This part carries one drive wheel of a mobile robot and slides up and down with it, 15 mm each way. We need 200 a year.

Datum: the axle's height, in the plane of the two guide posts; x points out to the wheel.
- Posts: 16 mm, upright, 72 mm to each side of the axle. Ball bushes: 28 mm outside, 37 long, 774 N.
- Wheel gear: flange 92 across and 12 thick, its outer face at x = 4; nose 64; four M6 threads on a 78 circle.
- Wheel: inner face at x = 26, tyre's middle at 48.5, radius 80.
- Chassis plate: 48 to 58 above the axle, with a slot 112 wide.
- Bridge over the posts: underside at 244. Two springs, 34 across and 130 long as fitted, press down from it, 22 to each side. Their pilots have 10 mm shanks, 7 long.

The tyre brings up to 500 N upward and 400 N level at the floor, in any direction. Stay 30 mm above the floor.

The bushes decide the shape. A level 400 N at the floor and the tyre's overhang load each lower bush with about 590 N when the bushes' middles are 119 mm apart. So two towers, 156 mm tall, each hold a bush at either end. Their 28 mm bores go right through, which keeps each pair in line.

Everything lies in one outline, so the part is milled from 36 mm aluminium plate. That leaves 4 mm of wall beside the bores. Between the towers a saddle at 114 mm seats the springs, with holes for their pilots.

Below, the plate narrows to 96 mm and passes the chassis slot with 8 mm to spare each side. The shoulders above it meet the chassis after 15 mm of travel, and the tower tops meet the bridge after 15 mm the other way.

At the gear the plate is thinned to 14 mm from inside, which puts the flange at x = 4. Beside the 64 mm bore 16 × 14 mm remains on each side, stressed to at most about 49 N/mm².

The part in CadQuery (millimetres):

```python
"""Wheel carrier. Here z = 0 is the floor and x = 0 the robot's middle: the axle lies at z = 80, and the guide posts stand at x = 196."""

import cadquery as cq

CLEAR = {3: 3.4, 4: 4.5, 5: 5.5, 6: 6.6, 8: 9, 10: 11}
SHELF_TOP = 335
CHASSIS_BOTTOM, CHASSIS_THICKNESS = 128, 10
CHASSIS_TOP = CHASSIS_BOTTOM + CHASSIS_THICKNESS
SHELF_THICKNESS = 3
WHEEL = (160, 132, 45, 222)  # tyre, hub, width, inner face
GEARBOX = (92, 12, 78, 64, 50)  # wheel-hub gear, size 64: flange, its thickness, screw circle, the nose with the wheel's bearings, its length
TRAVEL = 15  # each way: the foot of a ramp of 1 in 12 takes 11.1
BRIDGE = 8  # it ties the guide posts' tops, and takes the springs
BRIDGE_LEVEL = SHELF_TOP - SHELF_THICKNESS - BRIDGE
CARRIER = (178, 36, 96, 184, 36, CHASSIS_TOP + TRAVEL, BRIDGE_LEVEL - TRAVEL)  # inner face, thickness, lower and upper width, bottom, shoulder, top
CARRIER_WEB = (14, 130)  # what is left of its thickness at the gear, and up to what height
SADDLE = (104, 194)  # width and level of the springs' seat between the carrier's two towers
GUIDE_AT = 72
GUIDE_BUSH = (28, 37)  # linear ball bush LM16UU: outside, length
SPRING_AT = 22
SPRING_PILOT = (26, 10, 10, 7)  # diameter, height, and those of its shank

GUIDE_X = CARRIER[0] + CARRIER[1] / 2
SPRING_SEATS = [(0, side * SPRING_AT) for side in (-1, 1)]
GEAR_SEAT = CARRIER[0] + CARRIER[1] - CARRIER_WEB[0]

inner, thick, narrow, wide, bottom, shoulder, top = CARRIER
half = [(narrow / 2, bottom), (narrow / 2, shoulder), (wide / 2, shoulder), (wide / 2, top), (SADDLE[0] / 2, top), (SADDLE[0] / 2, SADDLE[1])]
part = (
    cq.Workplane("YZ", origin=(inner, 0, 0))
    .polyline(half + [(-y, z) for y, z in reversed(half)])
    .close()
    .extrude(thick)
)
part = part.edges("|X").edges("<Z").fillet(20)
part = (
    part.edges("|X")
    .edges(
        cq.selectors.BoxSelector(
            (inner, -SADDLE[0] / 2 - 1, shoulder - 1),
            (inner + thick, SADDLE[0] / 2 + 1, top - 1),
        )
    )
    .fillet(6.5)
)

web_recess = (
    cq.Workplane("XY")
    .box(GEAR_SEAT - inner, wide, CARRIER_WEB[1], centered=(False, True, False))
    .translate((inner, 0, 0))
)
axle = cq.Plane(origin=(inner, 0, WHEEL[0] / 2), xDir=(0, 1, 0), normal=(1, 0, 0))
gear_nose = cq.Workplane(axle).circle(GEARBOX[3] / 2).extrude(thick)
gear_screws = (
    cq.Workplane(axle)
    .polarArray(GEARBOX[2] / 2, 45, 360, 4)
    .circle(CLEAR[6] / 2)
    .extrude(thick)
)
# right through, so that its two bushes are in line
guide_bores = (
    cq.Workplane("XY", origin=(GUIDE_X, 0, top))
    .pushPoints([(0, side * GUIDE_AT) for side in (-1, 1)])
    .circle(GUIDE_BUSH[0] / 2)
    .extrude(shoulder - top)
)
spring_bores = (
    cq.Workplane("XY", origin=(GUIDE_X, 0, SADDLE[1]))
    .pushPoints(SPRING_SEATS)
    .circle(SPRING_PILOT[2] / 2)
    .extrude(-(SPRING_PILOT[3] + 1))
)

result = (
    part.cut(web_recess)
    .cut(gear_nose)
    .cut(gear_screws)
    .cut(guide_bores)
    .cut(spring_bores)
)
```
